Under a delivery-training drone, a release mechanism for a 1.95 kg load hangs from a horizontal carbon crossbar. This part joins the two. One per aircraft, 100 a year.

Datum: the crossbar's axis, x along it, z up.
- Crossbar: 20 mm, ground, with a level 3.4 mm hole through both walls; the part can slide on from its end before the legs are fitted.
- The battery tray's flat floor lies over the part, with its underside at z = 12.
- The release's flat plate lies against the part's side face, square to the bar. It has M3 threads at y = ±6, z = -15.8, reached from the opposite side with 12 mm screws; the plate is 5 mm thick.
- The release must neither turn round the bar nor slide along it.
- A hard landing or a jerk makes 60 N of the load, which hangs in the plane of the face where plate and part meet, at y = -6.
- Outdoor use.

Since it can slide on from the bar's end, a closed ring does the job and no split clamp is needed. It is milled from 6061 plate, 8 mm thick, bored and profiled from one side so that the bore is square to the face that carries the release. It is black anodised, since bare aluminium corrodes outdoors where it touches carbon.

The bore is 20.1 mm. One M3 bolt through the crossbar's existing hole, at mid-thickness, stops both turning and sliding. The sides are flat, 23.4 mm apart, so its head and nut seat squarely. That leaves 1.65 mm of wall beside the bore. At the bolt hole, two strips of 4.8 × 1.65 mm carry the 60 N. They lie at y = ±10.9 and the load at y = -6, so the nearer one takes 47 N, at 6 MPa. The load also hangs 4 mm beside the strip's middle, and these 188 Nmm on a section modulus of 16.5 mm³ add 11 MPa of bending: 17 MPa in all, where 6061-T6 yields at about 275.

Below the bore it runs down to z = -19.4, which leaves 1.9 mm under the two 3.4 mm holes for the release's screws. Through 8 mm of hanger, a 12 mm screw has 4 mm of thread in the plate. The upper corners are rounded to 8 mm to follow the bar. The top, at z = 11.7, stays 0.3 mm under the tray.

The model, in CadQuery:

```python
"""Release hanger."""

import cadquery as cq

SIDES = (1, -1)
M3_CLOSE = 3.2
M3_CLEAR = 3.4
LEAD_IN = 0.4
TUBE_PLAY = 0.1
LEG_D = 20
CLAMP_HALF = 12
HANGER_W, HANGER_SCREWS = 8, [(side * 6, -15.8) for side in SIDES]

LEG_SEAT = LEG_D + TUBE_PLAY
HANGER_X = HANGER_W / 2
HANGER_BOLT_SEAT = CLAMP_HALF - 0.3


def make_release_hanger():
    return (
        cq.Workplane("YZ", origin=(0, 0, -19.4))
        .box(2 * HANGER_BOLT_SEAT, HANGER_BOLT_SEAT + 19.4, HANGER_W, centered=(True, False, False))
        .edges("|X and >Z").fillet(8)
        .edges("|X and <Z").fillet(3)
        .faces(">X").workplane(origin=(0, 0, 0))
        .cskHole(LEG_SEAT, LEG_SEAT + 2 * LEAD_IN, 90)
        .pushPoints(HANGER_SCREWS).hole(M3_CLEAR)
        .faces(">Y").workplane(origin=(HANGER_X, 0, 0))
        .hole(M3_CLOSE)
    )


result = make_release_hanger()
```
